A rocking wheel arm on a pallet robot ends its upward swing against a polyurethane buffer. This part holds that buffer to the frame.

- It is welded to the flat side of an upright steel web, 4.8 mm thick and 40 mm high there.
- The buffer hangs below it: 30 mm in diameter, with an M8 stud 10 mm long, its axis 16 mm from the web's face.
- The buffer's seat lies 13 mm below the web's top edge.
- The arm pushes straight up. Design for the buffer's rating of 5 kN.
- A tyre turns 41 mm from the web's face, and nothing may touch it.
- Wet dust from the floor reaches it.
- 300 a year.

Five kilonewtons on a short cantilever is the whole task. I use a laser-cut flat of 9.53 mm S235, tapped M8, welded along one edge and coated with the frame.

The thickness gives the stud more than seven threads, so no nut is needed on top. The tab is 60 mm wide at the weld, twice the buffer's diameter. With the force on the buffer's axis, the root sees 5,000 N x 16 mm = 80 N m on a section of 60 x 9.53² / 6 = 908 mm³, or 88 MPa. A tab only as wide as the buffer would see 176 MPa, too near the 235 MPa yield for a part that takes blows.

The push opens the welded joint from below, so a fillet on top alone would tear. But the buffer's edge stands only 1 mm off the web, and a full fillet below would keep it from seating. So the tab gets one 3 mm fillet that runs along its whole top, down both ends and 20 mm inward from each end below, with the middle 20 mm left bare. Separate runs of 20 mm would be too short to count on. The two lengths below take 80 N m / 9.53 mm = 8.4 kN on 2 x 20 x 2.1 = 84 mm², or 100 MPa, about half of what a fillet on S235 may carry.

It ends 15 mm past the hole, flush with the buffer's edge. That makes it 31 mm long and leaves 10 mm to the tyre. The two free corners are rounded to 4 mm.

CAD program (FreeCAD, mm):

```python
"""Buffer tab. The origin is the hole's axis on the buffer's seat; z runs up, and the edge at x = -16 is welded to the web."""

import FreeCAD as App
import Part
from FreeCAD import Vector

HEAVY = 9.53
BOGIE_X = 250
SCISSOR_X = 206
TRACK_W = 80
BUFFER_D = 30
TAB_END = 15
BUFFERS = [(BOGIE_X + HEAVY / 2, -490), (SCISSOR_X + TRACK_W / 2 + BUFFER_D / 2 + 1, -10)]
hole = 8
thickness = HEAVY
reach = BUFFERS[1][0] - SCISSOR_X - TRACK_W / 2
width = 2 * BUFFER_D
end = TAB_END

lug = Part.makeBox(reach + end, width, thickness, Vector(-reach, -width / 2, 0))
corners = [e for e in lug.Edges
           if e.CenterOfMass.x > end - 0.01 and e.BoundBox.ZLength > thickness / 2]
lug = lug.makeFillet(4, corners)
lug = lug.cut(Part.makeCylinder(hole / 2, thickness + 2, Vector(0, 0, -1)))

result = lug
Part.show(result)
```
